Lets a hose turn endlessly on a pool cleaner, so that it never winds up.

Heights from the connector's top face, on the axis, in mm:
- Connector bore below: 39.2 at the top, 38.8 at −17.
- Thrust washer on that face: 1.2 thick, 39 to 43 across.
- A retaining cap: its lip starts at 3.0 and ends at 5.7, with a hole of 40.3. Twelve notches in the lip, 6.9 wide and 30° apart, reach beyond radius 22. The cap must turn with this part, because the hand holds it while twisting the hose.
- Hose socket: bore 40.3, mouth at 6.5, floor at 29.3. It locks on two opposite lugs of 6, centred at 18, 44.6 over both.
- Pull along the axis: 100 N. Hand torque: up to 5 N m.
- Water flows through; at least 30 clear.
- Sandy, chlorinated water. 60,000 a year.

PP runs well on wet plastic and resists chlorine, so one PP moulding does both jobs: a journal below and the hose's spigot above. The journal reaches 18 mm into the connector with about 0.3 mm of clearance a side, loose enough for fine sand and its only seal.

A flange of 43 mm, 1.5 mm thick, runs on the washer. It stays 0.3 mm under the cap's lip, which takes the pull. On top of the flange stand four keys, 6.6 mm wide and a quarter turn apart, in the cap's notches. At 5 N m the 3.7 mm² faces of two keys would see 33 MPa, PP's yield; with four they see about 16 MPa, half of that.

The spigot is 40 mm across and ends at 29 mm. Each lug is 6 mm with a 2.4 mm hole, which leaves 23.7 mm²; 100 N on both gives 2.1 MPa in shear. The bore is 34.4 mm at its narrowest.

The mould parts at the flange, so no seam runs along the journal. Two slides form the spigot.

The part in build123d (millimetres):

```python
"""Swivel sleeve. Turns in the connector; its top is the male twist-lock spigot of the 38 mm hose.
z runs up the axis, and the connector's top face is at z = 270."""

from typing import NamedTuple
from build123d import *

class Via(NamedTuple):
    """A point that an arc passes on its way from one corner to the next."""
    u: float
    v: float


DRAFT = 0.75
CONNECTOR_S = (205, 270)
CONNECTOR_BORE = 19.5
SWIVEL_CAP_TOP_S = 275.7
WASHER_THICK, SWIVEL_FLANGE_R, SWIVEL_FLANGE_THICK, TAIL_S = 1.2, 21.5, 1.5, 252
RUN = 0.3  # running clearance, a side
CAP_NOTCH = 6.8  # nominal width of the notches in the cap's lip, two of which pass the lugs, and four take the sleeve's keys
SPIGOT_R = 20
SPIGOT_BORE = 17.2
LOCK_D = 6
LOCK_R = 22.3
LOCK_DEPTH = 11.5
LOCK_LEAD = 11
HOSE_S = 303.5  # where the hose ends in its cuff; a cuff's "_Z" sizes count from there
CUFF_Z = (-27, 14)
CUFF_R = 23.3
LOCK_Z = CUFF_Z[0] + LOCK_DEPTH
LOCK_S = HOSE_S + LOCK_Z
SPIGOT_TOP_S = LOCK_S + LOCK_LEAD


def path(*points, closed=False):
    """Lines and arcs through corners (u, v) or (u, v, fillet radius)."""
    points, edges = list(points) + [points[0]] * closed, []
    for k, (a, b) in enumerate(zip(points, points[1:])):
        if isinstance(b, Via):
            edges.append(Edge.make_three_point_arc(a[:2], tuple(b), points[k + 2][:2]))
        elif not isinstance(a, Via):
            edges.append(Edge.make_line(a[:2], b[:2]))
    return Wire(edges)


def outline(*points, on=Plane.XZ):
    """A closed sketch through such corners; on Plane.XZ they are (radius, z) of a revolve."""
    face = Face(path(*points, closed=True))
    face = face if face.normal_at().Z > 0 else -face
    for u, v, *radius in points:
        if radius:
            face = face.fillet_2d(radius[0], [face.vertices().sort_by_distance((u, v, 0))[0]])
    return on * face


def spun(*points, axis=Axis.Z, on=Plane.XZ):
    with BuildPart() as body:
        revolve(outline(*points, on=on), axis)
    return body.part


def rib(span, thick, root, tip):
    """A rib along z that spans these x, thinning from its root to its tip."""
    with BuildPart() as body:
        with BuildSketch(Plane.XY.offset(root)):
            with Locations((sum(span) / 2, 0)):
                Rectangle(span[1] - span[0], thick)
        extrude(amount=tip - root, taper=DRAFT)
    return body.part


def lock_lugs(z):
    """The two lugs of the twist-lock spigot, along x at this height."""
    with BuildPart() as lugs:
        Cylinder(LOCK_D / 2, 2 * LOCK_R, rotation=(0, 90, 0))
        Cylinder(LOCK_R, 2 * LOCK_D, mode=Mode.INTERSECT)
        with Locations((LOCK_R, 0, 0), (-LOCK_R, 0, 0)):
            Cylinder(1.2, 4, rotation=(0, 90, 0), mode=Mode.SUBTRACT)
    return Pos(0, 0, z) * lugs.part


def swivel_bore():
    return spun((0, TAIL_S), (SPIGOT_BORE + 0.2, TAIL_S), (SPIGOT_BORE, CONNECTOR_S[1] + 2), (SPIGOT_BORE + 0.3, SPIGOT_TOP_S), (0, SPIGOT_TOP_S))


flange, tail = CONNECTOR_S[1] + WASHER_THICK, CONNECTOR_BORE - RUN - 0.1
with BuildPart() as sleeve:
    revolve(outline((0, TAIL_S), (tail - 0.5, TAIL_S), (tail - 0.05, TAIL_S + 1), (tail + 0.2, flange), (SWIVEL_FLANGE_R, flange),
                    (SWIVEL_FLANGE_R, flange + SWIVEL_FLANGE_THICK), (SPIGOT_R, flange + SWIVEL_FLANGE_THICK),
                    (SPIGOT_R, SPIGOT_TOP_S - 1), (SPIGOT_R - 0.8, SPIGOT_TOP_S), (0, SPIGOT_TOP_S)), Axis.Z)
    add(lock_lugs(LOCK_S))
    # four keys stand in the cap's notches, and share the hand's torque
    for turn in (0, 90):
        with BuildPart():
            Cylinder(SWIVEL_FLANGE_R, 2 * SWIVEL_CAP_TOP_S)
            add(Rot(0, 0, turn) * rib((-CUFF_R, CUFF_R), CAP_NOTCH - 0.2, flange + SWIVEL_FLANGE_THICK, SWIVEL_CAP_TOP_S), mode=Mode.INTERSECT)
    add(swivel_bore(), mode=Mode.SUBTRACT)

result = sleeve.part
```
